Electrical housing along each side of a crop robot, on top of the side beam. Datum: middle of its crop-side face; x along, y up, z outward.

- Beam top at y −137.5. M6 threads at x ±300, z 75, and at x ±485 and ±575, z 86.
- Cables rise through 40 mm ports at x −215, −115, 15 and 415, z 47.
- Motor controllers lift out of the beam through 56 × 140 openings at x ±530, z 20 to 76.
- Arch feet at x ±748; a lamp trough from y 146.
- A front panel is welded on at z 97. Its door opening, x ±600, y −124.5 to 107.5, is the way in for the mounting plate and the controllers.
- The mounting plate, up to 9 kg with its units, stands 8 mm off the crop-side face on six M5 posts: x −575, 150 and 575, y ±95.
- Lamp sockets, 24 mm thread, at x ±622, y −105.5. Six leads leave upward at x −665, z 56.
- Rain, hose. 80 a year.

The front panel closes this box, so what is left to make is a tray: a back with four flanges. I cut it by laser from 2 mm 5052 and bend it. The corners are welded shut, and it is powder coated once the front is on, so the coat covers the seams too.

It is 1,488 long, which leaves 4 mm to the arch foot at each end, and 275 high, 8.5 mm under the lamp trough. The flanges are 97 deep to meet the front panel.

All heavy cables come up from the beam, so the floor carries the four ports, the controller openings and the screw holes. The roof has one opening only, a 68 × 14 slot whose grommet seals all six leads. The mounting plate's posts are pressed into 7.1 mm holes in the back, so the electrics can be wired on the bench and screwed in as one unit.

The part in FreeCAD (millimetres):

```python
"""Cabinet."""

import math
import FreeCAD as App
import Part
from FreeCAD import Vector

TRACK = 1150
SIDE_X = TRACK / 2
BEAM_W, BEAM_H, BEAM_Z = 100, 200, 557
BEAM_TOP = BEAM_Z + BEAM_H
BEAM_OUT = SIDE_X + BEAM_W / 2
PORT_D = 40
CABINET_PORTS = -215, -115, 15, 415
WELL_X, WELL_Y, WELL_L = (548, 604), 530, 140  # each corner's controller hangs in a well, which opens into the cabinet
CARRIER_SCREWS = [(614, -45), (614, 45)]
SHEET_T = 2
CABINET_L = 1488
CABINET_H = 275
CABINET_BACK = 528
CABINET_Z = BEAM_TOP + CABINET_H / 2
CABINET_SCREWS = [(603, y) for y in (-300, 300)]
SOCKET_Y = 622
SOCKET_Z = 789
LEAD_X = 584
LEAD_Y = -690
LEAD_PITCH = 10
LEADS = 6
BACKPLATE_SCREWS = [(x, y) for x in (-575, 150, 575) for y in (-95, 95)]
X, Y, Z = Vector(1, 0, 0), Vector(0, 1, 0), Vector(0, 0, 1)
CLEAR = {3: 3.4, 4: 4.5, 5: 5.5, 6: 6.6, 8: 9, 10: 11}  # ISO 273 medium
STANDOFF_HOLE = {3: 4.2, 5: 7.1}


def tangents(before, corner, after, radius):
    """Where an arc of that radius leaves and meets the two legs of a corner, and its middle."""
    a, b = (before - corner).normalize(), (after - corner).normalize()
    half = a.getAngle(b) / 2
    leg = radius / math.tan(half)
    return corner + a * leg, corner + (a + b).normalize() * (radius / math.sin(half) - radius), corner + b * leg


def outline(points, origin, u, v):
    """A closed face through corners (u, v) or (u, v, radius)."""
    at = [origin + u * p[0] + v * p[1] for p in points]
    arcs = [tangents(at[k - 1], at[k], at[(k + 1) % len(at)], p[2]) if p[2:] else (at[k],) for k, p in enumerate(points)]
    edges = []
    for last, arc in zip(arcs[-1:] + arcs, arcs):
        edges.append(Part.LineSegment(last[-1], arc[0]).toShape())
        if len(arc) == 3:
            edges.append(Part.Arc(*arc).toShape())
    return Part.Face(Part.Wire(edges))


def folded(width, height, t, origin, u):
    """The section of sheet bent up at both ends; inside radii are one thickness."""
    outer, inner = width / 2, width / 2 - t
    return outline([(-outer, height), (-outer, 0, 2 * t), (outer, 0, 2 * t), (outer, height),
                    (inner, height), (inner, t, t), (-inner, t, t), (-inner, height)], origin, u, Z)


def holes(starts, along, d, depth):
    return [Part.makeCylinder(d / 2, depth, Vector(*start), along) for start in starts]


def tray(length, width, height, t):
    """A base on z = 0 with four flanges bent up; its corners are drawn open, as they are before they are welded shut"""
    x, y = length / 2 - 2 * t, width / 2 - 2 * t
    ends = folded(length, height, t, Y * -y, X).extrude(Y * (2 * y))
    sides = folded(width, height, t, X * -x, Y).extrude(X * (2 * x))
    return ends.fuse(sides).removeSplitter()


def well(end):
    u0, u1 = end * WELL_Y - WELL_L / 2, end * WELL_Y + WELL_L / 2
    v0, v1 = (x - CABINET_BACK for x in WELL_X)
    return outline([(u0, v0, 6), (u1, v0, 6), (u1, v1, 6), (u0, v1, 6)], Y * floor, X, Z).extrude(Y * SHEET_T)


def slot(length, width, centre):
    """A slot along x, cut towards -y."""
    r = width / 2
    u = length / 2 - r
    a, b = centre + Vector(-u, 0, -r), centre + Vector(u, 0, -r)
    c, d = centre + Vector(u, 0, r), centre + Vector(-u, 0, r)
    wire = Part.Wire([
        Part.LineSegment(a, b).toShape(),
        Part.Arc(b, centre + X * (length / 2), c).toShape(),
        Part.LineSegment(c, d).toShape(),
        Part.Arc(d, centre - X * (length / 2), a).toShape(),
    ])
    return Part.Face(wire).extrude(Y * -SHEET_T)


WELL_SCREWS = [(x, end * WELL_Y + y) for end in (-1, 1) for x, y in CARRIER_SCREWS]
SOCKETS = [(y, SOCKET_Z) for y in (-SOCKET_Y, SOCKET_Y)]
LEADS_Y = [LEAD_Y + k * LEAD_PITCH for k in range(LEADS)]
LEADS_MID, LEADS_SLOT = sum(LEADS_Y) / LEADS, (LEAD_PITCH * LEADS + 8, 14)

floor = -CABINET_H / 2
cabinet = tray(CABINET_L, CABINET_H, BEAM_OUT - CABINET_BACK, SHEET_T)
cuts = holes([(x, y, 0) for x, y in BACKPLATE_SCREWS], Z, STANDOFF_HOLE[5], SHEET_T)
cuts += holes([(y, z - CABINET_Z, 0) for y, z in SOCKETS], Z, 24.5, SHEET_T)
cuts += holes([(y, floor, SIDE_X - CABINET_BACK) for y in CABINET_PORTS], Y, PORT_D, SHEET_T)
cuts += holes([(y, floor, x - CABINET_BACK) for x, y in CABINET_SCREWS + WELL_SCREWS], Y, CLEAR[6], SHEET_T)
cuts += [well(end) for end in (-1, 1)]
cuts.append(slot(*LEADS_SLOT, Vector(LEADS_MID, -floor, LEAD_X - CABINET_BACK)))

result = cabinet.cut(cuts).removeSplitter()
Part.show(result)
```
